Crews correct how an underwater robot floats by adding or removing these weights outside its aluminium hull. One should weigh about 0.6 N in water. They lie in four stacks of three layers, 9 mm high in all, and each stack is held by two M4 x 14 countersunk screws 50 mm apart. Any plate may be the outer one, and its screw heads must not stand proud. Two stacks lie side by side in a keel well 76 mm wide and 104 mm long, with their screw lines 36 mm apart. Stainless fittings touch the hull nearby, and the aluminium needs protection from them. A robot carries eight as delivered, so 800 a year. Plastic fillers of the same size take the other four places, but never the outermost.

Zinc does both jobs: it is heavy, and it corrodes before aluminium does, so the weight is also the anode. It therefore stays bare.

Three layers in 9 mm make each plate 3 mm thick. At 35 mm wide, two stacks on lines 36 mm apart keep 1 mm between them. A length of 95 mm then gives 9.8 cm³ after the holes, and 9.8 x (7.14 - 1) = 60 g, or 0.59 N in water.

The plain rectangle is sawn from strip, then drilled in a jig. Both 4.5 mm holes are countersunk to 9 mm, which sinks an M4 head flush. Every plate has the countersinks, so any of them can lie outermost.

CAD program (CadQuery, mm):

```python
"""Trim plate. Weighs 0.6 N in water. Those in the keel set the lift, 2 to 5 N, and those on the flanks the pitch. Each stack's outer layer is always one, as its anode."""

import cadquery as cq

TRIM_W, TRIM_L, TRIM_T, TRIM_SCREW = 35, 95, 3, 25
SIDES = (-1, 1)
CLEARANCE = {2: 2.4, 2.5: 2.9, 3: 3.4, 4: 4.5, 5: 5.5}

TRIM_HOLES = [(0, end * TRIM_SCREW) for end in SIDES]

plate = (
    cq.Workplane("XY")
    .box(TRIM_W, TRIM_L, TRIM_T, centered=(True, True, False))
    .faces(">Z")
    .workplane()
    .pushPoints(TRIM_HOLES)
    .cskHole(CLEARANCE[4], 9, 90)
)

result = plate
```
